This part caps a robot's column. The arm's hub turns inside it, and a fixed belt pulley sits on top. Heights are from its seat; 0° is along the folded arm.
- Below: Ø90 housing, reducer flange Ø74 × 7 for centring. Screws go down to eight M3 threads on Ø82 (from 22.5°), 12 under the seat. Ø4 dowel at 180°.
- Hub: Ø50, with a lug 12 wide reaching 36 from the axis, at 20 to 31 high. It must be stopped 92° either side of 180°, softly, at 28 N m.
- Pulley with its guide flange: bore Ø54, underside at 46, six M4 on Ø64 from 30°, Ø3 dowel at 180° on the same circle. It holds 49 N m.
- Arm's steel bottom plate: 43 to 45.5 high, Ø75.2 opening, widened to Ø88 from -55° to 45° by a window. A Ø4 × 25 switch senses the window's edge from 0.6 below, at 45°, 40 from the axis: steel on one side of home, none on the other.
- 150 a year.

The head is a thick-walled cup, turned from 6061-T6 bar. A Ø74.04 bore centres it on the reducer's flange and gives the lug 1 mm all round. The roof starts at 32, 1 mm over the lug.

At its stop the lug presses 28 N m / 29 mm = 970 N on a pin. Two Ø5 holes, 10.5 mm deep in the roof, take hardened pins with soft sleeves, 31.2 mm from the axis and 66.4° either side of the arm's direction.

The outside is Ø90 up to 42, just under the arm's plate, then a Ø74 neck passes the plate's opening. The pulley sits on the neck, on a Ø53.96 pilot. There the roof is 14 mm thick, enough for M4 threads 10.5 mm deep. At 2.5 kN a screw and 0.15 friction they hold 2.2 kN, over the 1.5 kN that 49 N m needs.

The column's screw heads sink 12 mm into the wall, and a radial M3 locks the switch.

The model, in build123d:

```python
"""Column head. It is centred on the reducer's flange, and carries the fixed pulley, the two stop pins and the home switch."""

import math
from functools import cache
from build123d import *

R_GEAR = dict(od=74, flange=7, pcd=64, n=8, body=54, depth=26, length=52.5, bore=14, shaft=18, out=45, out_pcd=34, out_m=3, end=27, end_pcd=20.5)
R_SEAT_Z = 665
HALF_STEP = 22.5
COLUMN_D = 90
SPIGOT_L = 3
TUBE_PCD = 82
ROOF_Z, COLLAR_Z, HEAD_SCREW_Z, NECK_D, HEAD_BORE, PULLEY_PILOT, PULLEY_PCD = 697, 707, 695, 74, 51.5, 54, 64
R_HOME_R = 40
R_HOME_TURN = 45
R_STOP_R = 31.2
R_SWING = 92
R_LUG_W = 12
SLEEVE_D = 11
INNER_IDLER = (12, 24, 6)
INNER_BELT = dict(teeth=193, big=88, small=44, width=25, face=25.4, z=711.8, idlers=2, idler_d=INNER_IDLER[1])
BELT_FLANGE_T = 0.8
PLAY = 0.04
TIGHT = 0.02
PITCH = {2: 0.4, 3: 0.5, 4: 0.7, 5: 0.8, 6: 1}
CLEAR = {2: 2.4, 3: 3.4, 4: 4.5, 5: 5.5, 6: 6.6}
SPOT = {3: 6.5, 4: 8, 5: 10, 6: 11}


def polar(r, turn):
    return r * math.cos(math.radians(turn)), r * math.sin(math.radians(turn))


def bolt_circle(d, count, start=0):
    return [polar(d / 2, start + 360 * k / count) for k in range(count)]


def on_top(points, z):
    return [Pos(x, y, z) for x, y in points]


def on_bottom(points, z):
    return [Pos(x, y, z) * Rot(180, 0, 0) for x, y in points]


def on_round(turns, r, z):
    return [Rot(0, 0, turn) * Pos(r, 0, z) * Rot(0, 90, 0) for turn in turns]


def half_section(corners, datum=0):
    """Half of a turned piece, from corners (diameter, height) or (diameter, height, chamfer)."""
    plain = [Vector(c[0] / 2, 0, c[1] - datum) for c in corners]
    points = []
    for k, (corner, here) in enumerate(zip(corners, plain)):
        beside = (plain[k - 1], plain[(k + 1) % len(plain)])
        points += [here + (other - here).normalized() * corner[2] for other in beside] if len(corner) > 2 else [here]
    return Face(Wire.make_polygon(points))


@cache
def hole_shape(*corners):
    return Solid.revolve(half_section([(0, corners[0][1]), *corners, *([(0, corners[-1][1])] if corners[-1][0] else [])]), 360, Axis.Z)


def sink(*corners):
    add(hole_shape(*corners), mode=Mode.SUBTRACT)


def drill_point(d, depth):
    return (d, -depth), (0, -depth - d / 2 * math.tan(math.radians(20)))


def through(d, depth):
    sink((d, 0), (d, -depth))


def reamed(d, depth, fit=-TIGHT):
    sink((d + fit, 0), (d + fit, -depth), (d - 0.2, -depth), *drill_point(d - 0.2, depth + 0.6))


def tapped(m, depth, drill=None):
    core = m - PITCH[m]
    sink((m, 0), (m, -depth), (core, -depth), *drill_point(core, drill or depth + 2 * PITCH[m]))


def counterbored(m, seat, depth):
    sink((SPOT[m], 0), (SPOT[m], -seat), (CLEAR[m], -seat), (CLEAR[m], -depth))


TUBE_SCREWS, TUBE_DOWEL = bolt_circle(TUBE_PCD, 8, HALF_STEP), [(-TUBE_PCD / 2, 0)]
R_HOME = polar(R_HOME_R, R_HOME_TURN)
R_STOP_PINS = [polar(R_STOP_R, way * (180 - R_SWING - math.degrees(math.asin((R_LUG_W + SLEEVE_D) / 2 / R_STOP_R)))) for way in (-1, 1)]
PULLEY_SCREWS, PULLEY_DOWEL, PULLEY_SEAT_Z = bolt_circle(PULLEY_PCD, 6, 30), [(-PULLEY_PCD / 2, 0)], INNER_BELT["z"] - BELT_FLANGE_T

bore, seat, pilot, high = R_GEAR["od"] + PLAY, PULLEY_SEAT_Z, PULLEY_PILOT - PLAY, COLLAR_Z - R_SEAT_Z
with BuildPart() as part:
    revolve(half_section([(bore, R_SEAT_Z, 0.5), (COLUMN_D, R_SEAT_Z, 0.3), (COLUMN_D, COLLAR_Z, 0.3), (NECK_D, COLLAR_Z), (NECK_D, seat, 0.3), (pilot, seat), (pilot, INNER_BELT["z"] + SPIGOT_L, 0.3),
                          (HEAD_BORE, INNER_BELT["z"] + SPIGOT_L, 0.3), (HEAD_BORE, ROOF_Z, 0.5), (bore, ROOF_Z)], R_SEAT_Z), Axis.Z)
    with Locations(on_top(TUBE_SCREWS, high)):
        counterbored(3, COLLAR_Z - HEAD_SCREW_Z, high)
    with Locations(on_bottom(TUBE_DOWEL, 0)):
        reamed(4, 7, TIGHT)
    with Locations(on_top(PULLEY_SCREWS, seat - R_SEAT_Z)):
        tapped(4, 10.5)
    with Locations(on_top(PULLEY_DOWEL, seat - R_SEAT_Z)):
        reamed(3, 6.5)
    with Locations(on_bottom(R_STOP_PINS, ROOF_Z - R_SEAT_Z)):
        reamed(5, 10.5)
    with Locations(on_top([R_HOME], high)):
        through(4.1, high)
    with Locations(on_round([R_HOME_TURN], COLUMN_D / 2, high - 5)):  # the home switch's set screw
        through(3, COLUMN_D / 2 - R_HOME_R)

result = part.part
```
